The battery of a driverless feed wagon lies in a drawer of about 480 kg that rests on rails and slides out sideways. At each end of the drawer, something on the chassis must hold it shut; that makes 60 pieces a year. The drawer's ear is 8 mm thick and 92 mm high, with two 11 mm holes 44 mm apart, one above the other. The holes stand 32.4 mm out from the face of an upright 12.7 mm chassis plate, and the ear ends 21 mm beyond them. The plate's outer edge stops 8 mm short of the ear's back face. The rails take the weight. What remains is the sideways jolt, half the drawer's weight, 1.2 kN per end. It must come undone with one spanner, from outside, after years of wet and dirt.

I use a block of 19.05 plate, S355, laser cut to 53.4 x 80 and welded by one long edge to the chassis plate. Only 11 of its 19 mm meet the plate; the other 8 stand out past the plate's edge to reach the ear, and the weld in that corner must stay clear of the ear. Two M10 threads sit 44 apart, so the bolts go in from outside and need no nut behind. The thickness is there for the thread: an M10 x 25 passes the 8 mm ear and still holds over 17 mm.

Strength is no issue. 1.2 kN at 32.4 mm bends the root, 80 x 19, with about 8 MPa, and the 80 x 11 that meets the plate with about 24. The outer edge ends flush with the ear, and the 80 height stays inside the ear's 92. The threads are masked when the chassis is painted. The bolts go in with medium thread locker, which keeps the wet out of the bare threads and still lets go to a spanner.

The part in FreeCAD (millimetres):

```python
"""Pan lug. About the middle between its screws, with y upward; it is welded on by the edge toward -x."""

import FreeCAD as App
import Part
from FreeCAD import Vector

T8 = 7.94
T13 = 12.7
T19 = 19.05
PAN_H = 80
PAN_PLAY = 2
PAN_EAR = 76
PAN_BOLT_X = 55
PAN_BOLT_Z = 22


def span(u0, u1, v0, v1):
    """A plate T19 thick about z = 0, by its edges."""
    return Part.makeBox(u1 - u0, v1 - v0, T19, Vector(u0, v0, -T19 / 2))


def pierce(shape, d, *points):
    """Round holes through the plate."""
    for x, y in points:
        shape = shape.cut(Part.makeCylinder(d / 2, T19 + 2, Vector(x, y, -T19 / 2 - 1)))
    return shape


lug = span(T8 + PAN_PLAY + T13 - PAN_BOLT_X, PAN_EAR - PAN_BOLT_X, -PAN_H / 2, PAN_H / 2)
lug = pierce(lug, 10, (0, PAN_BOLT_Z), (0, -PAN_BOLT_Z))

result = lug
Part.show(result)
```
